A flooded fairing streamlines the tail of an underwater vehicle between the pressure hull and the thruster. Distances run aft from the hull shell's end face; mm.

- The aluminium shell is 159.8 across at 0 and tapers there at 17°.
- It fits over a bulkhead flange of 143 diameter, 0 to 10, with four M3 radial threads at 5, on the diagonals. Six M3 cap heads on its aft face reach to 13 and out to radius 70.3.
- The thruster's pod, 54 in diameter, comes out aft along the axis; the duct's collar round it starts at 135.
- A clamp of 92 diameter holds the pod, 33 to 49. Its M5 screw, at 41 and 36 to port of the axis, faces the keel and is tightened with the fairing on.
- Four fins swing above, top, bottom and sides; their rear root corners are at 47, radius 71, and the roots rise forward to radius 82.8 at 0.
- It must fill and drain by itself. No pressure difference, only water flow and handling.
- Yearly number: 3.

At three a year a spun or moulded cone would not repay its tool, so I turn this one from 6061 bar. It matches the hull's metal and can be anodised with it.

Outside it carries on the shell's taper and then closes on a tighter arc, 300 mm in radius, down to 59.8 mm at its end, 99 mm aft. Under the fins' rear corners its radius is about 62, so these corners swing 9 mm clear; at the cone's front end the roots have nearly 3 mm.

The wall is 5.5 mm along the taper, measured radially; square to the surface that is 5.2 mm in front and 4.4 mm at the tail. It is thinner in two places: 3.5 mm where the front bore ends, behind the flange's screw heads, and 2.5 mm at the aft edge. In front, the bore slips over the flange with 0.1 mm all round, and 6.7 mm of wall remain at the screws for their countersinks. At the tail the bore leaves 0.4 mm round the pod, so the cone's end stays close to it without carrying it.

One 12 mm hole does two jobs: it lies straight under the clamp's screw for the key, and it floods the cone. Two 3 mm holes, at top and bottom near the front, let out the last air and water.

The model, in CadQuery:

```python
"""Tail cone. z runs aft from 0 at the cone's aft end, so the hull shell's end face, the brief's datum, is at z = -99; y is up and x to starboard."""

import math
import cadquery as cq

HULL_R = 100
DIAGONALS = (45, 135, 225, 315)
BREAK = 0.5  # chamfer on edges and seams
CLEAR = {3: 3.4, 4: 4.5, 5: 5.5, 8: 9}
TAPER_L, TAPER_R1, TAPER_KNEE, TAPER_R2 = 232, 450, -82, 300
SHELL_END = -99
SEAT_END = -121.5
TAIL_FLANGE_R = 71.5
TAIL_WEB = 14
TAIL_WET = SEAT_END + TAIL_WEB
FAIRING_SCREW_Z, FAIRING_SCREW_R = -94, 77.2
SPACER_L = 41.5
CLAMP_T = 16
PINCH_Y = 36
CLAMP_Z = TAIL_WET + SPACER_L
FLOOD_D, BLEED_D, BLEED_Z = 12, 3, -86


def countersunk(d, depth, r, z):
    """A clearance hole for a screw to ISO 10642, its head facing out along +x at radius r."""
    head, bore = 1.12 * d, CLEAR[d] / 2
    return (
        cq.Workplane("XZ", origin=(r, 0, z))
        .polyline([(3, 0), (3, head + 3), (bore - head, bore), (-depth, bore), (-depth, 0)])
        .close()
        .revolve(360, (0, 0, 0), (1, 0, 0))
    )


def taper_r(z):
    """The Myring tail as two tangent arcs."""
    along = min(z, TAPER_KNEE) + TAPER_L
    r = HULL_R - TAPER_R1 + math.sqrt(TAPER_R1**2 - along**2)
    if z > TAPER_KNEE:
        knee = TAPER_R2 * along / TAPER_R1
        r += math.sqrt(TAPER_R2**2 - (knee + z - TAPER_KNEE) ** 2) - math.sqrt(TAPER_R2**2 - knee**2)
    return r


def taper(start, end, wall=0):
    return [(taper_r(z) - wall, z) for z in (start, (start + end) / 2, end)]


PINCH_Z = CLAMP_Z + CLAMP_T / 2

fore, aft = taper(SHELL_END, TAPER_KNEE), taper(TAPER_KNEE, 0)
inside = taper(-4, TAPER_KNEE, 5.5)

cone = (
    cq.Workplane("XZ")
    .moveTo(*fore[0])
    .threePointArc(*fore[1:])
    .threePointArc(*aft[1:])
    .lineTo(inside[0][0], 0)
    .lineTo(*inside[0])
    .threePointArc(*inside[1:])
    .lineTo(TAIL_FLANGE_R + 0.1, -85)
    .lineTo(TAIL_FLANGE_R + 0.1, SHELL_END + BREAK)
    .lineTo(TAIL_FLANGE_R + 0.6, SHELL_END)
    .close()
    .revolve(360, (0, 0, 0), (0, 1, 0))
)

screw = countersunk(3, 8, FAIRING_SCREW_R, FAIRING_SCREW_Z)
for angle in DIAGONALS:
    cone = cone.cut(screw.rotate((0, 0, 0), (0, 0, 1), angle))

# the cone floods here, and a key reaches the clamp's screw
cone = cone.cut(cq.Workplane("XZ", origin=(-PINCH_Y, 0, PINCH_Z)).circle(FLOOD_D / 2).extrude(HULL_R))

# under the rudders' roots: air leaves at the top, water at the bottom
cone = cone.cut(cq.Workplane("XZ", origin=(0, 0, BLEED_Z)).circle(BLEED_D / 2).extrude(HULL_R, both=True))

result = cone
```
